We need the core of a small drive wheel. A soft tread, 26 mm outside and 22 mm wide, will be moulded directly onto it and must not creep round.

From the wheel's middle plane:
- Axle: 5.96 mm with a flat 2.3 mm from its centre, along the whole hub; pushed through by hand at assembly.
- Bronze bushes face the hub at ±11.4 mm, 8 mm outside on one side and 9 mm on the other. The hub runs against them and sets the wheel's side play.
- Load: 51 N on the tread, torque up to 0.5 N m.
- Indoor use, 0 to 45 °C.
- Yearly need: 100,000.

The flat decides the material. If only the straight middle of the bore, 5.8 mm long, carries the 0.5 N m, the pressure peaks at 3 x 500 / (1.9² x 5.8) = 72 MPa. Glass-filled nylon takes that; unfilled acetal would be near its limit.

It is injection moulded and parted in the middle plane, so the rim falls from 21 to 20.6 mm toward each end. The bore, 6.02 mm, has draft only beyond its straight middle. A rim with a wall that falls from 1.6 mm in the middle to 1.2 mm at the ends, a boss of 10 mm and thin webs between them replace a solid core, which would sink. They leave four pockets on each side.

Six ribs stand 0.7 mm out of the rim and key the tread. Noses of 8.6 mm reach to ±11.2, so the hub touches the bushes there, with 0.2 mm a side.

The model, in FreeCAD:

```python
"""Wheel hub. The axle's flat drives it; its two noses run against the bushes. The bore is straight in the middle and has draft beyond."""

import math

import FreeCAD as App
import Part
from FreeCAD import Vector

DRAFT = 0.5
FULL_DRAFT = 1
LEAD_IN = 0.3
TYRE_W = 22
HUB_D, HUB_WALL, HUB_BOSS_D, HUB_NOSE_D, HUB_LAND, HUB_KEYS, HUB_KEY = 21, 1.6, 10, 8.6, 5.8, 6, 1.4
REAR_BUSH = (6, 9)
BUSH_Y = 11.4
JOURNAL_PLAY, END_PLAY = 0.04, 0.2
AXLE_D = REAR_BUSH[0] - JOURNAL_PLAY
AXLE_FLAT = 2.3
AXLE_BORE, HUB_END = AXLE_D + 0.06, BUSH_Y - END_PLAY  # the hub slides onto the axle and its flat
ORIGIN = Vector(0, 0, 0)
X_AXIS = Vector(1, 0, 0)
Z_AXIS = Vector(0, 0, 1)


def flat_bore(diameter, z, shaft=AXLE_D, flat=AXLE_FLAT):
    """The outline at height z of a bore for a shaft with a flat toward +x, with the same play all round."""
    radius = diameter / 2
    x = flat + (diameter - shaft) / 2
    y = math.sqrt(radius**2 - x**2)
    top, bottom = Vector(x, y, z), Vector(x, -y, z)
    return Part.Wire([
        Part.Arc(top, Vector(-radius, 0, z), bottom).toShape(),
        Part.LineSegment(bottom, top).toShape(),
    ])


def hub_outside():
    """The upper half of the hub's rim with the ribs that key the tyre."""
    height = TYRE_W / 2
    drum = Part.makeCone(HUB_D / 2, HUB_D / 2 - 0.2, height)
    a = HUB_KEY / 2
    b = a - height * math.tan(math.radians(FULL_DRAFT))
    key = Part.makeWedge(-a, 0, -a, -b, -b, a, height, a, b, b)
    key = key.rotated(ORIGIN, X_AXIS, 90).translated(Vector(HUB_D / 2, 0, 0))
    keys = [key.rotated(ORIGIN, Z_AXIS, (180 + 360 * i) / HUB_KEYS) for i in range(HUB_KEYS)]
    return drum.multiFuse(keys).removeSplitter()


def pocket_outline(play, z):
    """The outline of one hollow at height z, smaller by play all round."""
    outer = HUB_D / 2 - HUB_WALL - play
    inner = HUB_BOSS_D / 2 + play
    side = HUB_WALL / 2 + play
    far = math.sqrt(outer**2 - side**2)
    near = math.sqrt(inner**2 - side**2)
    diagonal = math.sqrt(0.5)
    p1, p2 = Vector(near, side, z), Vector(far, side, z)
    p3, p4 = Vector(side, far, z), Vector(side, near, z)
    return Part.Wire([
        Part.LineSegment(p1, p2).toShape(),
        Part.Arc(p2, Vector(outer * diagonal, outer * diagonal, z), p3).toShape(),
        Part.LineSegment(p3, p4).toShape(),
        Part.Arc(p4, Vector(inner * diagonal, inner * diagonal, z), p1).toShape(),
    ])


def hub_pockets(play=0):
    """The four hollows in the upper side of the hub, smaller by that much all round."""
    floor = HUB_WALL / 2 + play
    depth = TYRE_W / 2
    spread = depth * math.tan(math.radians(FULL_DRAFT))
    pocket = Part.makeLoft(
        [pocket_outline(play, floor), pocket_outline(play - spread, floor + depth)], True, True
    )
    return [pocket.rotated(ORIGIN, Z_AXIS, 90 * i) for i in range(4)]


half = hub_outside()
for pocket in hub_pockets():
    half = half.cut(pocket)

# both sides of the hub are alike
hub = half.fuse(half.rotated(ORIGIN, X_AXIS, 180)).removeSplitter()
hub = hub.fuse(Part.makeCylinder(HUB_NOSE_D / 2, 2 * HUB_END, Vector(0, 0, -HUB_END))).removeSplitter()

land = Part.Face(flat_bore(AXLE_BORE, -HUB_LAND / 2)).extrude(Vector(0, 0, HUB_LAND))
spread = HUB_END * math.tan(math.radians(DRAFT))
drafted = Part.makeLoft(
    [flat_bore(AXLE_BORE, HUB_LAND / 2), flat_bore(AXLE_BORE + 2 * spread, HUB_LAND / 2 + HUB_END)],
    True,
    True,
)
hub = hub.cut(land).cut(drafted).cut(drafted.mirror(ORIGIN, Z_AXIS)).removeSplitter()

# the bore's edges in the two nose faces
mouths = [
    e
    for e in hub.Edges
    if abs(abs(e.CenterOfMass.z) - HUB_END) < 1e-3 and e.Length < math.pi * HUB_NOSE_D - 1
]
hub = hub.makeChamfer(LEAD_IN, mouths)

result = hub
Part.show(result)
```
